Between a small two-stroke's silencer and the plastic rear end of a drone's body there is little room, and something must keep the radiant heat off the plastic. From the crankshaft's axis, seen from the front of the engine, the silencer spans 39 to 93 mm to one side and 30 to 122 mm down; two M4 bosses stand 6 mm proud of its face, both 60 mm to the side, at 50 and 104 mm down. The plastic begins 13 mm ahead of the silencer's face, and the engine's mounting posts reach 34 mm out from the axis on the same side. The cylinder's plastic cooling duct comes closer: the rim at its end stands 2.5 mm ahead of the silencer's face and reaches 36.5 mm out on that side, from 76.5 to 119.5 mm down. The piece shakes with the engine, and we need 50 a year.

The shield has to reflect heat, stand clear of both sides and survive vibration. I use a flat 1 mm sheet of 6061 aluminium, laser-cut and left bright, since paint would absorb more radiation. It weighs about 16 g, so two screws carry it easily. Vibration can still work them loose, so they need a thread lock rated for the silencer's heat; common grades weaken above about 150 °C.

It measures 57 x 106 mm. That overlaps the silencer by 5 mm on the outer side, 8 mm at the top and 6 mm at the bottom. On the inner side it stops 41 mm from the axis, 2 mm short of the silencer's edge, which leaves 7 mm to the mounting posts and just under 5 mm to the duct's rim. The shield does not shade that rim, which lies 4.8 mm from the silencer's rounded corner, nor the duct's side between rim and body, so both must be covered with aluminium tape where they face the silencer before the engine runs.

On the 6 mm bosses, air can pass on both faces, and 6 mm remains to the body's plastic. The two 4.5 mm holes give the M4 screws some play, and 6 mm corner radii leave no sharp corners. The laser leaves the edges sharp, so outline and holes are deburred on both faces.

The part in CadQuery (millimetres):

```python
"""Heat shield. Stands between the silencer and the pod's plastic; the origin is on the crank's axis"""

import cadquery as cq

SHIELD = ((-98, -41), (-128, -22))
SHIELD_T = 1
SHIELD_SCREWS = ((-60, -50), (-60, -104))

(x0, x1), (y0, y1) = SHIELD

shield = (
    cq.Workplane("XY")
    .center((x0 + x1) / 2, (y0 + y1) / 2)
    .rect(x1 - x0, y1 - y0)
    .extrude(SHIELD_T)
    .edges("|Z")
    .fillet(6)
)
screws = cq.Workplane("XY").pushPoints(SHIELD_SCREWS).circle(4.5 / 2).extrude(SHIELD_T)

result = shield.cut(screws)
```
